The knuckle is the moving end of a derailleur's parallelogram and carries the chain cage. Take the inner link's pin as z, y outboard, with the origin midway between that link's ears, in mm. The outer link's pin is parallel, at (-4.5, 17.5); both pins are 4 mm, and the links' ears stand 10.9 and 14.2 mm apart, the latter with a 3 mm spacer above the knuckle. An M3 × 16 limit screw sits in the knuckle along x, at y = -11 and z = 0, and meets the inner link at x = 0; at the other end of the shift, a screw in that link meets the knuckle at (11.1, 2.3, 3.6), on a face at 36° to x, 4.7 mm from the pin's axis. The cage turns on a 6 mm axle, which enters at (-17.8, -12.8, 17.7) and runs along (0, 0.82, -0.57) to a 9 mm clip 21 mm in. Round it lies a torsion spring, 17 mm outside and 13 inside, that needs 19.3 mm of depth and anchorage for a 2 × 1.3 mm tang. A 7 mm stop on the cage, 15.5 mm from the axle, must bear on the knuckle with up to 4.5 N m. After 135° of swing a nub on the cage, 11.2 to 13.6 mm from the axle, meets the knuckle too, with as much. An 18 × 1 mm O-ring between knuckle and cage seals the spring's room. Knocks reach 150 N, in rain and dirt; 20,000 a year.

Two pivot directions 55° apart and a deep spring pocket would mean much machining from solid. Injection-moulded PA6-GF30 forms them with slides; only the bearing seats and a screw thread are cut afterwards.

- **Barrel:** 21.6 mm outside with an 18 mm pocket, so most of the wall is 1.6 to 1.8 mm thick. A 12.2 mm spigot guides the coil from within.
- **Cage axle:** bushes at both ends of the bore, centres 17.9 mm apart, keep the cage from tilting. A side channel lets the clip slide in.
- **Tang:** a 3 mm deep hole in the pocket's floor.
- **Stop lug:** the stop bears 13 mm from the axle, so 4.5 N m gives 346 N. The lug's root, about 9 × 4.2 mm, sees 9 MPa of shear. At the other end of the swing the nub bears about 12.4 mm from the axle, with 363 N, which makes 9.6 MPa.
- **Link pivots:** at each pin, two lugs about 3 mm thick, 10.5 mm high overall, hold a bush each. The space between them is cored out to keep the walls even.

CAD program (FreeCAD, mm):

```python
"""Knuckle. The axes are the brief's, but its datum lies at (-41.12, 12.57, -12.25) here."""

from math import atan2, cos, degrees, dist, radians, sin, tan
import FreeCAD as App
import Part
from FreeCAD import Vector


def polar(r, angle, about=(0, 0)):
    return about[0] + r * cos(radians(angle)), about[1] + r * sin(radians(angle))


def turned(p, angle, about=(0, 0)):
    return polar(p[1], angle + 90, polar(p[0], angle, about))


DRAFT = 1
PIN_BUSH = (4, 5.5, 3)
LARGE_BUSH = (6, 7, 3)
SLOPE = tan(radians(DRAFT))
HEADING, SLANT, SHAFT_AT = 48, 55, (35.1, 48.6, -12.7)
GAP = 8
CAGE_PIVOT = (-7.6, 7.7)
FACE = GAP / 2
HEAD_T = 4
BOSS_T = 5.2
BARREL_D, POCKET_D, SPIGOT_D, RING_CORD, RING_ROOM = 21.6, 18, 12.2, 1, 0.8  # a greased O-ring seals the pocket
STOP_R = 15.5
STOP_WAY = 237
STOP_HEAD = 7
FAR_FACE = -70
REST_FACE = polar(STOP_R, STOP_WAY)[0] + STOP_HEAD / 2
STOP_LUG = [(REST_FACE, -8), (REST_FACE, -14.4), (0, -14.6), polar(14.4, FAR_FACE), polar(9, FAR_FACE)]  # meets the cage's stop at one end of the swing, the cage's nub at the other
CAGE_WIRE = (2, 1.3)
CAGE_COIL_R = 7.5
CAGE_COIL_L = 17.5
CAGE_WIND = 13 * 360
TANG_R = 2
TANG_HOLE = 3
TANG_PLAY = 0.15
TANG_ANGLES = (87, 112, 137)
COIL_LIFT = 1.6
WIRE_CORNER = 0.3
PLATE_FLOOR, MOUTH, AXLE_D = -FACE - HEAD_T, -9.4, 6
KNUCKLE_FLOOR = PLATE_FLOOR - 2 * COIL_LIFT - CAGE_COIL_L
CLIP_SEAT, BARREL_END = KNUCKLE_FLOOR - 1.7, KNUCKLE_FLOOR - 3.9
TANG_AT = dist((0, 0), (CAGE_COIL_R, TANG_R))
TANG_LEAD = degrees(atan2(TANG_R, CAGE_COIL_R))
COIL_START = TANG_ANGLES[1] + TANG_LEAD + CAGE_WIND
LINK_L = 43
POSE = -17
LOW = 53
PIN_A = (-4.5, 17.5)
PIN_C, PIN_E = polar(-LINK_L, POSE, PIN_A), polar(-LINK_L, POSE)
LUG_TOP = -7
LUG_BOTTOM = -17.5
LUG_T = 3.3
LINK_BOTTOM = -20.6
LUG_R = 4.7
HIGH_SCREW_Y = -11
BARREL_AT = turned((CAGE_PIVOT[0] - SHAFT_AT[0], CAGE_PIVOT[1] - SHAFT_AT[1]), -HEADING)
BARREL_X = BARREL_AT[0]
KNUCKLE_BACK = [(BARREL_X, 31.9), (-51, 35.2), (-45.5, 35.5)]
KNUCKLE = [(BARREL_X, -1.2), (-46, -0.8, 1), (-46, 7.3, 1), (*turned((-2, -LUG_R), POSE + LOW, PIN_E), 4), (*turned((12.3, -LUG_R), POSE + LOW, PIN_E), 1),
           (-30.5, 17.4, 1), (-44, 18.6, 1.5), (-44, 24.5, 1.5), (-40.6, 26.5, 3), (-40.6, 35.2, 4.5), *KNUCKLE_BACK[::-1], (-66.5, 22.5, 8), (-63, -1, 1.5)]
KNUCKLE_ROOM = [(BARREL_X, 4.2), (-20, 3.6), (-20, 40), (-47.5, 40), (-50, 32.4), (-56.5, 29.4), (-63.3, 21.8, 3), (BARREL_X, 14.5)]
CHANNEL_FLOOR = [(12, -9), (12, -12.4), (18, -12.4), (21, -9)]  # closes the clip's channel from the room
FACET_AT, FACET_WAY, FACET_SLOPE = (-51.4, 31.7, LUG_TOP), 37, 20  # a bevel along the back of the arm
KNUCKLE_SADDLE = [(-0.9, -9), (3, -9), (6, -5), (-0.9, -1)]


def outline(corners):
    """A face from corners (x, y) or, where rounded, (x, y, radius)."""
    points = [Vector(p[0], p[1], 0) for p in corners]
    bends = []
    for before, p, after, corner in zip(points[-1:] + points[:-1], points, points[1:] + points[:1], corners):
        if len(corner) > 2:
            radius = corner[2]
            u, v = (before - p).normalize(), (after - p).normalize()
            half = u.getAngle(v) / 2
            middle = p + (u + v).normalize() * (radius / sin(half) - radius)
            bends.append((p + u * (radius / tan(half)), middle, p + v * (radius / tan(half))))
        else:
            bends.append((p,))
    edges = []
    for bend, following in zip(bends, bends[1:] + bends[:1]):
        if len(bend) > 1:
            edges.append(Part.Arc(*bend).toShape())
        edges.append(Part.LineSegment(bend[-1], following[0]).toShape())
    return Part.Face(Part.Wire(edges))


def pad(corners, start, end):
    """Extrudes an outline from one level to another."""
    return outline(corners).translated(Vector(0, 0, start)).extrude(Vector(0, 0, end - start))


def spin(profile):
    """Revolves an outline of (radius, height) about the z axis."""
    face = outline(profile).rotated(Vector(0, 0, 0), Vector(1, 0, 0), 90)
    return face.revolve(Vector(0, 0, 0), Vector(0, 0, 1), 360)


def moved(shape, placement):
    shape.Placement = placement.multiply(shape.Placement)
    return shape


def wedge(section, parting, reach=32):
    """A section that is widest at the parting and has draft to both sides of it."""
    half = flared(section, parting, parting + reach, -DRAFT)
    return half.fuse(half.mirror(Vector(parting, 0, 0), Vector(1, 0, 0)))


def flared(section, start, end, angle):
    """Runs a convex, counterclockwise section along x, widening by the angle."""
    length = abs(start - end)
    points = [Vector(y, z, 0) for y, z in section]
    wide = []
    for before, p, after in zip(points[-1:] + points[:-1], points, points[1:] + points[:1]):
        u, v = (p - before).normalize(), (after - p).normalize()
        wide.append(p + (u - v) * (length * tan(radians(angle)) / u.cross(v).z))
    near = [Vector(start, p.x, p.y) for p in points]
    far = [Vector(end, p.x, p.y) for p in wide]
    sides = zip(near, near[1:] + near[:1], far[1:] + far[:1], far)
    faces = [Part.Face(Part.makePolygon([*loop, loop[0]])) for loop in (near, far, *sides)]
    return Part.Solid(Part.Shell(faces))


def hole(at, along, d, depth, bore, deep):
    """The cutter of a drilled hole that is reamed or tapped to a bore, down to a depth."""
    r = d / 2
    cutter = spin([(0, -1), (bore / 2, -1), (bore / 2, deep), (r, deep), (r, depth), (0, depth + 0.6 * r)])
    return moved(cutter, App.Placement(at, App.Rotation(Vector(0, 0, 1), along)))


def bush_seat(at, along, bush, depth):
    return hole(at, along, bush[1] - 0.2, depth, bush[1], depth - 0.5)


DOWN = Vector(0, 0, -1)
LUG_MID = (LUG_TOP + LUG_BOTTOM) / 2
INBOARD = Vector(0, -sin(radians(SLANT)), cos(radians(SLANT)))
BARREL_PLACE = App.Placement(Vector(0, 0, 0), App.Rotation(Vector(1, 0, 0), SLANT)).multiply(
    App.Placement(Vector(*BARREL_AT, -SHAFT_AT[2]), App.Rotation()))
KNUCKLE_HOLES = [*[bush_seat(Vector(*p, LUG_TOP), DOWN, PIN_BUSH, 13.5) for p in (PIN_C, PIN_E)],
                 hole(Vector(-46, PIN_E[1] + HIGH_SCREW_Y, LUG_MID), Vector(-1, 0, 0), 2.5, 21, 3, 19),
                 bush_seat(BARREL_PLACE.multVec(Vector(0, 0, MOUTH)), INBOARD * -1, LARGE_BUSH, MOUTH - CLIP_SEAT + 0.7)]


def tang_hole():
    """For a tang at an angle about the cage's axle, square to the coil's end."""
    x, y = CAGE_WIRE[0] / 2 + TANG_PLAY, CAGE_WIRE[1] / 2 + TANG_PLAY
    corner = WIRE_CORNER + TANG_PLAY
    slot = pad([(-x, -y, corner), (x, -y, corner), (x, y, corner), (-x, y, corner)], -TANG_HOLE, 0)
    at = Vector(*polar(TANG_AT, COIL_START + TANG_LEAD - HEADING), KNUCKLE_FLOOR)
    return moved(slot, App.Placement(at, App.Rotation(Vector(0, 0, 1), COIL_START - HEADING)))


def spring_pocket():
    """The cage spring's room, the seal ring's seat, the cored bore of the axle and the tang's hole, which a slide forms."""
    ring, seat = POCKET_D / 2 + RING_CORD, -FACE - BOSS_T - RING_ROOM
    pocket = spin([(0, MOUTH + 12), (ring, MOUTH + 12), (ring, seat), (POCKET_D / 2 + 0.2, seat), (POCKET_D / 2, KNUCKLE_FLOOR), (SPIGOT_D / 2, KNUCKLE_FLOOR), (SPIGOT_D / 2 - 0.2, MOUTH),
                   (AXLE_D / 2 + 0.3, MOUTH), (AXLE_D / 2 + 0.1, CLIP_SEAT - 0.3), (0, CLIP_SEAT - 0.3)])
    return moved(pocket.fuse(tang_hole()), BARREL_PLACE)


def clip_channel():
    """The cage clip slides in from the front, across the barrel's end."""
    section = [(y, CLIP_SEAT + z) for y, z in ((4.8, -0.05), (-4.8, -0.05), (-4.8, -1.1), (-3.3, -2.4), (4.8, -2.4))]
    return moved(flared(section, 4.8, -13, 0.6), BARREL_PLACE)


def back_facet():
    across, along = Vector(*polar(1, FACET_WAY + 90), 0), Vector(*polar(1, FACET_WAY), 0)
    facet = pad([polar(-2, -FACET_SLOPE), polar(36, -FACET_SLOPE), (30, 0.6)], -40, 8)
    return moved(facet, App.Placement(Vector(*FACET_AT), App.Rotation(across, Vector(0, 0, 1), along)))


grow, r = abs(PIN_E[0] - BARREL_X) * SLOPE, BARREL_D / 2

room_section = [(3.4, LUG_BOTTOM + LUG_T - 0.3), (45, LUG_BOTTOM + LUG_T - 0.3), (45, LUG_TOP - LUG_T + 0.3), (3.4, LUG_TOP - LUG_T + 0.3)]
room = flared(room_section, -25, -66, -0.6)
room = room.common(pad(KNUCKLE_ROOM, LINK_BOTTOM, 0))
room = room.cut(flared(CHANNEL_FLOOR, -52.6, -66, 0.6))

barrel = pad(STOP_LUG, MOUTH - 5, MOUTH)
barrel = barrel.common(wedge([(-20, MOUTH - 4.2), (20, MOUTH - 4.2), (20, MOUTH), (-20, MOUTH)], 0))
barrel = barrel.fuse(spin([(0, MOUTH), (r, MOUTH), (r, BARREL_END + 0.3, 2), (0, BARREL_END - 0.1)])).removeSplitter()

knuckle = pad(KNUCKLE, LINK_BOTTOM, 0)
knuckle = knuckle.common(wedge([(-10, LUG_BOTTOM - grow), (45, LUG_BOTTOM - grow), (45, LUG_TOP + grow), (-10, LUG_TOP + grow)], BARREL_X))
knuckle = knuckle.cut(room)
knuckle = knuckle.cut(back_facet())
knuckle = knuckle.fuse(moved(barrel, BARREL_PLACE))
knuckle = knuckle.fuse(wedge(KNUCKLE_SADDLE, BARREL_X, reach=4))
knuckle = knuckle.cut(spring_pocket())
knuckle = knuckle.cut(clip_channel())
for cutter in KNUCKLE_HOLES:
    knuckle = knuckle.cut(cutter)

result = knuckle.removeSplitter()
Part.show(result)
```
